A display figure has an upright spine, an aluminium tube 25 mm outside with a 2 mm wall. At two heights a flat carrier for the trunk's shells has to sit on it, square and centred. Design the piece that joins carrier to spine.

Take the carrier's underside as datum. The carriers are 2 or 3 mm thick, with a central hole of 52.4 mm and four holes of 4.5 mm on a 62 mm circle, evenly spaced and 45° off the figure's front. Below the datum you have 30 mm before the next fitting; above it, nothing may stand higher than the thinner carrier.

Together the carriers bear under 3 kg of shells, plus about 25 N of wind. The carriers must come off with a hex key; your piece stays on the spine for good. It gets damp. We need 20 a year.

The load is small, so squareness and a lasting grip on the tube settle the shape. I turn the collar from 6061 and cut bore, pilot and flange in one chucking, which keeps the carrier true to the spine.

The 52 mm pilot stands 2 mm high, level with the thinner carrier, and centres it with 0.4 mm of play. The flange is 72 mm across and 6 mm thick. That leaves 3 mm of metal outside the four M4 threads and eight turns of thread.

Below the flange a 36 mm hub, 14 mm long, brings the bore to 22 mm, nearly the tube's diameter, so the collar can hardly rock. The bore is 25.2 mm, which leaves room for glue. A 5 mm spring pin crosses the middle of the hub and holds if the glue lets go; its hole has a lead-in at the front. Bare 6061 stands the damp.

The part in FreeCAD (millimetres):

```python
"""Spine collar. The top of its flange is z = 0."""

import math
import FreeCAD as App
import Part
from FreeCAD import Vector

LEAD = 0.5  # lead-in chamfer
FIT = 0.2
PIN_D = 5
CORE_D = 25
SPINE_COLLAR_D, SPINE_COLLAR_T, SPINE_COLLAR_PCD, SPINE_HUB_D, SPINE_HUB_H = 72, 6, 62, 36, 14
SPINE_PILOT_D, PLATE_T = 52, 2  # the pilot's diameter, and its height, which is the thinner carrier's thickness
SPINE_COLLAR_PIN = SPINE_COLLAR_T + SPINE_HUB_H / 2


def polar(r, degrees):
    return r * math.cos(math.radians(degrees)), r * math.sin(math.radians(degrees))


def circle_of(pcd, count, start=0):
    return [polar(pcd / 2, start + k * 360 / count) for k in range(count)]


def section(corners):
    """A polygon through corners (u, v)."""
    points = [Vector(u, 0, v) for u, v in corners]
    return Part.Face(Part.makePolygon(points + points[:1]))


def pin_hole(z, across):
    """A spring pin's hole through a hub of that diameter, with a lead-in at the front."""
    front, along = Vector(0, -across / 2, z), Vector(0, 1, 0)
    hole = Part.makeCylinder(PIN_D / 2, across + PIN_D, front, along)
    return hole.fuse(Part.makeCone(PIN_D / 2 + LEAD, PIN_D / 2, LEAD, front, along))


def holes(d, places, z, depth):
    """Upright holes, depth down from z."""
    return [Part.makeCylinder(d / 2, depth, Vector(x, y, z - depth)) for x, y in places]


COLLAR_SCREWS_AT = circle_of(SPINE_COLLAR_PCD, 4, 45)
SPINE_HUB_END, SPINE_BORE_R = -SPINE_COLLAR_T - SPINE_HUB_H, (CORE_D + FIT) / 2
SPINE_COLLAR_HUB = [(SPINE_HUB_D / 2 - LEAD, SPINE_HUB_END), (SPINE_HUB_D / 2, SPINE_HUB_END + LEAD), (SPINE_HUB_D / 2, -SPINE_COLLAR_T), (SPINE_COLLAR_D / 2, -SPINE_COLLAR_T)]
SPINE_COLLAR_TOP = [(SPINE_PILOT_D / 2 - LEAD, PLATE_T), (SPINE_PILOT_D / 2, PLATE_T - LEAD), (SPINE_PILOT_D / 2, 0), (SPINE_COLLAR_D / 2, 0)]
SPINE_COLLAR_BORE = [(SPINE_BORE_R + LEAD, SPINE_HUB_END), (SPINE_BORE_R, SPINE_HUB_END + LEAD), (SPINE_BORE_R, PLATE_T)]

profile = section([*SPINE_COLLAR_HUB, *SPINE_COLLAR_TOP[::-1], *SPINE_COLLAR_BORE[::-1]])
part = profile.revolve(Vector(0, 0, 0), Vector(0, 0, 1), 360)
part = part.cut(holes(4, COLLAR_SCREWS_AT, PLATE_T, PLATE_T - SPINE_HUB_END))
part = part.cut(pin_hole(-SPINE_COLLAR_PIN, SPINE_HUB_D))

result = part.removeSplitter()
Part.show(result)
```
